A hard collar covers the shoulders of a costume suit and carries its helmet. It consists of two halves that meet at the body's mid-plane; this is the left one.

Datum: the centre of the neck ring's lower face; x left, y back, z up, in mm.

- The ring, 278 across with a 250 bore, dips 30° to the front. It has M4 threads on a radius of 134.5, at 55°, 115° and 160° from the front.
- Helmet and ring load this half with about 12 N, which acts about 30 ahead of the datum.
- The back frame offers a level shelf at z = -57, with an M6 thread at (28, 163). An 8.5 mm screw head, 5 high, stands on it at (11, 163).
- A shoulder flap hinges on a 4 mm pin that runs fore and aft. In the ring's tilted frame the pin lies at x = 192, z = -36. The flap's knuckle is 16 across, runs from y = -45 to -5 in that frame, and swings up by 85°.
- It covers the chest down to about 134 below the datum in front.
- An 8 mm dummy cord plugs in behind the shoulder.
- A plate across the mid-plane joins the halves in front. Its flat seat, 54 high, reaches 34 to this side of (0, -128, -106) and leans 8° forward at the top; a 2.9 mm tapping screw holds the plate at (27, -130, -90).
- A dummy latch, 78 x 20, sits on the chest at 47° from the front, on two 2.9 mm tapping screws 60 apart.
- The helmet's release key, in a frame 24 wide, stands before the ring at the mid-plane and is pulled 4 forward. A guard stands beside it.
- Removable by hand. Five a year.

A free-form shell with a flange, a hinge and a foot in one piece, made five times a year, is a powder print in PA12, painted.

The shell is 4 thick and swells outward between the neck and its lower edge. At the top a flange 6 thick seats the ring, with three 4.5 mm holes and room beneath for the screw heads. At 160° this room, 8 across and 24 deep, would break out through the back of the plain shell in a gap of about 7 x 7. A boss 12 across therefore stands on that screw's axis, on the shell's outside only and down to 32 below the ring, so that 2 of wall remain and the screw still comes in from within. The boss runs into the upright rib beside it, so that no narrow crevice is left to hold powder.

The weight goes down to the shelf through an upright rib, 16 thick and 40 wide. The load acts about 156 ahead of it: 12 N x 0.156 m = 1.9 N m, or 1.1 MPa. The rib ends in a foot 12 thick with one 6.6 mm hole, so a single thumb screw holds this half to the shelf. A 10 mm hole clears the screw head beside it.

Two ears hold the flap's pin. Faces cut beside the knuckle stop the flap at rest and at 85°. Raised plates and dummy screw heads dress the outside, and a barbed socket grips the cord.

CAD program (CadQuery, mm):

```python
"""Left yoke."""

import math
import cadquery as cq

SWING_AT = (115, 133, 1514)
RANGES = {"wing": (0, 85)}
LEG_PLATE = 8
LINK_GAP = 1
GIRDLE_PLATE = LEG_PLATE  # thickness of the bar whose top is the shelf
CLEAR = {3: 3.4, 4: 4.5, 5: 5.5, 6: 6.6}
PRINT_PLAY, GLUE_PLAY, PILOT = 0.3, 0.2, 2.3
CORD_WALL, CORD_DEEP, CORD_BARB, BARB_PITCH = 2, 10, 0.6, 3
CORD_SOCKET = (8, (0, 0, 9))
NECK_AT, NECK_TILT = (0, -20, 1580), 30
NECK_BORE = 250
NECK_D = 278
NECK_SCREW_R, NECK_SCREWS, LATCH_Z = 134.5, (55, 115, 160), 10  # angles from the front
YOKE_EDGE = [(-20, -45, -112, -137), (0, 0, -114, -134), (20, 45, -112, -137), (36, 84, -107, -151), (55, 138, -88, -126), (72, 176, -54, -78), (90, 192, 0, -48),
             (115, 172, 62, -40), (145, 105, 112, -38), (180, 0, 124, -36), (215, -105, 112, -38)]
YOKE_R, YOKE_WALL, YOKE_FLANGE, YOKE_SWELL, YOKE_SPLIT = 143, 4, 6, 7, 0.1
YOKE_PLATES = [(62, 76), (78, 100)]  # raised plates, between these angles
YOKE_LATCH_AT, YOKE_LATCH, YOKE_CORD_AT = (47, 0.55), (78, 20), (108, 0.55)
CLASP_AT, CLASP_TILT = (0, -128, -106), 8
CLASP = (-34, 34, -28, 26)
CLASP_SCREWS = [(-27, 16), (27, 16)]
CHIN_GUARD, CHIN_STRIP = [(151, 13, 27, 22), (145, 27, 56, 17)], (146.5, 30, 50, 8)  # radius, from and to which angle, height
WING_AT = (192, 0, -36)  # the hinge, in the tilted frame of the neck ring
WING_ROOT = 10
WING_KNUCKLE, WING_KNUCKLE_R, WING_EAR, WING_PIN = (-45, -5), 8, 10, 4
SHELF_END = 154
SHELF_BOLT = (28, 143)
BAR_SCREWS = [(-11, 143), (11, 143)]
YOKE_FOOT = 12
YOKE_RIB = (98, 114, 117)
RING_BOSS, RING_BOSS_AT = (12, 32), (163, 0.25)  # over the room of the ring's rear screw: width, depth below the ring; where it comes out of the shell
FORWARD = cq.Location(cq.Plane.named("XZ"))  # y up, z to the front

NECK = cq.Location((0, 0, 0), (1, 0, 0), NECK_TILT)
WING_PLACE = NECK * cq.Location(WING_AT)
CLASP_PLACE = cq.Location(CLASP_AT) * cq.Location((0, 0, 0), (1, 0, 0), CLASP_TILT) * FORWARD


def polar(radius, angle):
    return radius * math.cos(math.radians(angle)), radius * math.sin(math.radians(angle))


def placed(piece, place):
    return cq.Workplane(obj=piece.val().moved(place))


def slab(long, wide, r, z0, z1, bevel):
    """A plate with round corners and a bevelled top."""
    plate = cq.Workplane(origin=(0, 0, (z0 + z1) / 2)).box(long, wide, z1 - z0)
    return plate.edges("|Z").fillet(r).faces(">Z").edges().chamfer(bevel)


def prism(points, z0, z1):
    return cq.Workplane(origin=(0, 0, z0)).polyline(points).close().extrude(z1 - z0)


def block(x0, x1, y0, y1, z0, z1):
    return cq.Workplane(origin=(x0, y0, z0)).box(x1 - x0, y1 - y0, z1 - z0, centered=False)


def pegs(d, z0, z1, points=((0, 0),)):
    return cq.Workplane(origin=(0, 0, z0)).pushPoints(list(points)).circle(d / 2).extrude(z1 - z0)


def studs(points, z):
    """Dummy screw heads, printed with their cover."""
    return pegs(5, z - 1, z + 1.2, points).cut(pegs(2, z, z + 2, points))


def blend(rows, t):
    """A table's row at t of its first column, on curves that never overshoot."""
    t = min(max(t, rows[0][0]), rows[-1][0])
    k = min(sum(r[0] <= t for r in rows), len(rows) - 1) - 1
    rates = [[(v - u) / (rows[i + 1][0] - rows[i][0]) for u, v in zip(rows[i], rows[i + 1])] for i in (max(k - 1, 0), k, min(k + 1, len(rows) - 2))]
    first, second = ([2 * p * q / (p + q) if p * q > 0 else 0 for p, q in zip(a, b)] for a, b in zip(rates, rates[1:]))
    h = rows[k + 1][0] - rows[k][0]
    s = (t - rows[k][0]) / h
    return [(1 + 2 * s) * (1 - s) ** 2 * a + s * (1 - s) ** 2 * h * p + s * s * (3 - 2 * s) * b + s * s * (s - 1) * h * q for a, b, p, q in zip(rows[k], rows[k + 1], first, second)][1:]


def around(radius, angle, z=0.0):
    """A point of a circle, at an angle from the front toward +x."""
    c, s = polar(radius, angle)
    return cq.Vector(s, -c, z)


def surface(rings, grow):
    """The faces through rings of points, moved out by grow, and their two rims."""
    wires = []
    for j, points in enumerate(rings):
        n, moved = len(points), []
        square = (points[0] - points[n // 2]).cross(points[n // 4] - points[3 * n // 4])
        for k, p in enumerate(points):
            along = rings[j + 1][k] - rings[j - 1][k] if 0 < j < len(rings) - 1 else square
            moved.append(p + (points[(k + 1) % n] - points[k - 1]).cross(along).normalized() * grow)
        wires.append(cq.Wire.assembleEdges([cq.Edge.makeSpline(moved, periodic=True, parameters=list(range(n + 1)))]))
    # the skin runs from rim to rim; an end cap has only its rim
    skin = [face for face in cq.Solid.makeLoft(wires).Faces() if len(face.Edges()) > 2]
    return skin, (wires[0], wires[-1])


def sleeve(rings, inner, outer):
    """The wall between two skins, open at both ends."""
    (outside, a), (inside, b) = surface(rings, outer), surface(rings, inner)
    rims = [cq.Face.makeRuledSurface(p.Edges()[0], q.Edges()[0]) for p, q in zip(a, b)]
    return cq.Solid.makeSolid(cq.Shell.makeShell([*outside, *inside, *rims])).fix()


def stretch(r, a, b, high, z):
    """A stretch of a band round the neck ring, out to radius r, between two angles from the front."""
    r0 = NECK_D / 2 + 1
    band = cq.Workplane("XZ").moveTo((r0 + r) / 2, z).rect(r - r0, high).revolve(b - a, (0, 0, 0), (0, 1, 0))
    return band.rotate((0, 0, 0), (0, 0, 1), a - 90)


def yoke_point(angle, down):
    """A point of the yoke, from the neck ring (down 0) to its lower edge (down 1)."""
    angle = (angle + 180) % 360 - 180
    top = cq.Vector((NECK * cq.Location(around(YOKE_R, abs(angle), -3))).toTuple()[0])
    edge = cq.Vector(*blend(YOKE_EDGE, abs(angle)))
    swell = around(1, abs(angle), 0.4) * (4 * YOKE_SWELL * down * (1 - down))
    p = top + (edge - top) * down + swell
    return cq.Vector(p.x if angle >= 0 else -p.x, p.y, p.z)


def yoke_place(angle, down):
    across = yoke_point(angle + 8, down) - yoke_point(angle - 8, down)
    up = yoke_point(angle, down - 0.1) - yoke_point(angle, down + 0.1)
    return cq.Location(cq.Plane(yoke_point(angle, down), across, across.cross(up)))


neck_screws = [(polar(NECK_SCREW_R, a)[1], -polar(NECK_SCREW_R, a)[0]) for a in NECK_SCREWS]
LATCH_SCREWS = [(-YOKE_LATCH[0] / 2 + 9, 0), (YOKE_LATCH[0] / 2 - 9, 0)]
LATCH_PLACE = yoke_place(*YOKE_LATCH_AT) * cq.Location((0, 0, 3))

# The neck ring's seat, with the guard that stands beside the helmet's key.
flange = cq.Workplane(origin=(0, 0, -YOKE_FLANGE)).circle(YOKE_R + 2).circle(NECK_BORE / 2).extrude(YOKE_FLANGE)
for row in CHIN_GUARD:
    flange = flange.union(stretch(*row, row[3] / 2 - 0.5), clean=False)
flange = flange.union(stretch(*CHIN_STRIP, LATCH_Z), clean=False)

rings = [[yoke_point(7.5 * k - 90, 1 - j / 8) for k in range(48)] for j in range(9)]
yoke = cq.Workplane(obj=sleeve(rings, -YOKE_WALL, 0)).union(placed(flange, NECK), clean=False)

for a, b in YOKE_PLATES:
    half = (yoke_point(a, 0.4) - yoke_point(b, 0.4)).Length / 2
    place = yoke_place((a + b) / 2, 0.36)
    yoke = (
        yoke.union(placed(slab(2 * half, 30, 4, -3.5, 3, 1.5), place), clean=False)
        .union(placed(studs([(6 - half, -9), (6 - half, 9), (half - 6, -9)], 3), place), clean=False)
        .cut(placed(block(11 - half, 12.5 - half, -16, 16, 2, 3), place), clean=False)
    )

long, wide = YOKE_LATCH
yoke = (
    yoke.union(placed(slab(long + 6, wide + 6, 6, -12, 0, 1), LATCH_PLACE), clean=False)
    .union(placed(block(*CLASP, -12, 0), CLASP_PLACE), clean=False)
    .cut(placed(block(*CLASP, 0, 20), CLASP_PLACE), clean=False)
)

(y0, y1), r = WING_KNUCKLE, WING_KNUCKLE_R
along = WING_PLACE * FORWARD
top = RANGES["wing"][1]
back, reach = polar(r, top + 90), polar(40, top)
stops = prism([(0, 0), (40, 0), (40, 40), (back[0] + reach[0], back[1] + reach[1]), back], -y1 - PRINT_PLAY, -y0 + PRINT_PLAY)  # the wing's two stops
room = (
    prism([(-12, 30), (-12, 0), (40, 0), (40, 30)], -30, 100)
    .cut(pegs(2 * WING_ROOT - 1, -30, 100))
    .cut(block(-20, 0, 0, 20, -y1, -y0))
)
yoke = (
    yoke.union(placed(block(-24, 14, y0 - WING_EAR, y1 + WING_EAR, -13, 14).edges().chamfer(2), WING_PLACE), clean=False)
    .cut(placed(stops, along), clean=False)
    .cut(placed(pegs(2 * (r + PRINT_PLAY), -y1 - PRINT_PLAY, -y0 + PRINT_PLAY), along), clean=False)
    .cut(placed(room, along), clean=False)
    .cut(placed(pegs(WING_PIN + GLUE_PLAY, -y1 - WING_EAR - 30, -y0 + WING_EAR), along), clean=False)
)

foot = cq.Location((0, 0, SWING_AT[2] + LINK_GAP + GIRDLE_PLATE)) * cq.Location(NECK_AT).inverse
rib = block(0, SHELF_BOLT[0] + 12, YOKE_RIB[0], YOKE_RIB[1], 0, YOKE_RIB[2])  # carries the neck ring down to the shelf
(x, y), (across, deep) = neck_screws[2], RING_BOSS
boss = cq.Workplane(origin=(0, 0, -deep)).center(x - across / 2, y).slot2D(2 * across, across).extrude(deep - YOKE_FLANGE)  # runs into the rib
outside = placed(block(-30, 30, -30, 30, -YOKE_WALL / 2, 20), yoke_place(*RING_BOSS_AT))
yoke = (
    yoke.union(placed(block(0, SHELF_BOLT[0] + 12, YOKE_RIB[0], SHELF_END, 0, YOKE_FOOT), foot), clean=False)
    .union(placed(rib, foot), clean=False)
    .union(placed(boss, NECK).intersect(outside), clean=False)  # outside only: the screw comes in from within
    .cut(placed(pegs(CLEAR[6], 0, YOKE_FOOT, [SHELF_BOLT]), foot), clean=False)
    .cut(placed(pegs(10, 0, YOKE_FOOT, BAR_SCREWS[1:]), foot), clean=False)
    .cut(placed(pegs(NECK_D + 1, 0, 20), NECK), clean=False)
    .cut(placed(pegs(CLEAR[4], -YOKE_FLANGE, 0, neck_screws), NECK), clean=False)
    .cut(placed(pegs(8, -YOKE_FLANGE - 24, -YOKE_FLANGE, neck_screws), NECK), clean=False)
    .cut(placed(pegs(PILOT, -13, 0, LATCH_SCREWS), LATCH_PLACE), clean=False)
    .cut(placed(pegs(PILOT, -13, 0, CLASP_SCREWS), CLASP_PLACE), clean=False)
    .intersect(block(YOKE_SPLIT, 400, -400, 400, -400, 400), clean=False)
)

d, at = CORD_SOCKET
mouth = yoke_place(*YOKE_CORD_AT) * cq.Location(at)
r = (d + GLUE_PLAY) / 2
barbs = [(r - bite, z) for z in (-2 * BARB_PITCH - 1, -BARB_PITCH - 1) for bite in (0, CORD_BARB)]
socket = (
    cq.Workplane("XZ")
    .polyline([(0, -CORD_DEEP), (r - CORD_BARB, -CORD_DEEP), (r, CORD_BARB - CORD_DEEP), *barbs, (r, -1), (r, d), (0, d)])
    .close()
    .revolve(360, (0, 0, 0), (0, 1, 0))
)
yoke = (
    yoke.union(placed(pegs(d + 2 * CORD_WALL, -CORD_DEEP - CORD_WALL, 0), mouth), clean=False)
    .cut(placed(socket, mouth), clean=False)
)

result = yoke
```
